On top of a tugger's steering shaft sits a plate that limits the steering to 90° each way and is the lifting point for the wheel unit. Origin: the shaft's axis, x rearward.

The shaft's end is 26 mm across with flats 16 mm apart, and stands 7 mm above its shoulder. An M8 screw with a 30 mm washer clamps the plate.

A lifting roller, 11 mm wide and centred at x = 37, pushes up under the plate with 960 N at any steering angle. The cam that carries it begins at x = 43. Two fixed 20 mm posts at (18, ±58) are the end stops; the wheels can turn the shaft with 64 N m. Cables rise 74 mm out on both sides.

A curved sensor flag, 26.5 to 29.5 mm in radius, gets welded underneath. Indoors, 150 a year.

The roller needs a track at every steering angle, so the body is a disc. At 42 mm radius it covers nearly all of the roller's width and clears the cam by 1 mm.

A finger 16 mm wide reaches forward to 68 mm, past the posts' centres but short of the cables. At 90° its flank lies 8 mm from the axis, exactly where the posts' faces are.

In 8 mm S235, the lift bends the plate over the washer's edge with 960 N × 22 mm = 21 N m, or 25 MPa. At the stops, 64 N m puts 1,100 N on the finger, 16 mm from its root: 52 MPa. Eight millimetres also stands 1 mm above the shaft's end, so the washer clamps it.

Laser cutting makes the outline and the double-flat hole, 0.2 mm wider than the shaft. The edges are tumbled, as the roller runs across the face. The flag is welded on before zinc plating.

The model, in CadQuery:

```python
"""Limit plate. Z counts up from the floor: the underside, on the shaft's shoulder, lies at LIMIT_Z."""

import cadquery as cq

THICK = 8
SHAFT_D = 30
SHAFT_SPIGOT = 26
SHAFT_FLATS = 16
LIMIT_Z = 224
LIMIT_R = 42
FINGER = (68, 16)


def level(z):
    return cq.Workplane("XY", origin=(0, 0, z))


finger = (
    level(LIMIT_Z)
    .center(-FINGER[0] / 2, 0)
    .rect(*FINGER)
    .extrude(THICK)
    .edges("|Z")
    .fillet(2)
)

key = (
    level(LIMIT_Z)
    .circle(SHAFT_SPIGOT / 2 + 0.1)
    .extrude(THICK)
    .intersect(level(LIMIT_Z).rect(SHAFT_D, SHAFT_FLATS + 0.2).extrude(THICK))
)

plate = level(LIMIT_Z).circle(LIMIT_R).extrude(THICK).union(finger).cut(key)

result = plate
```
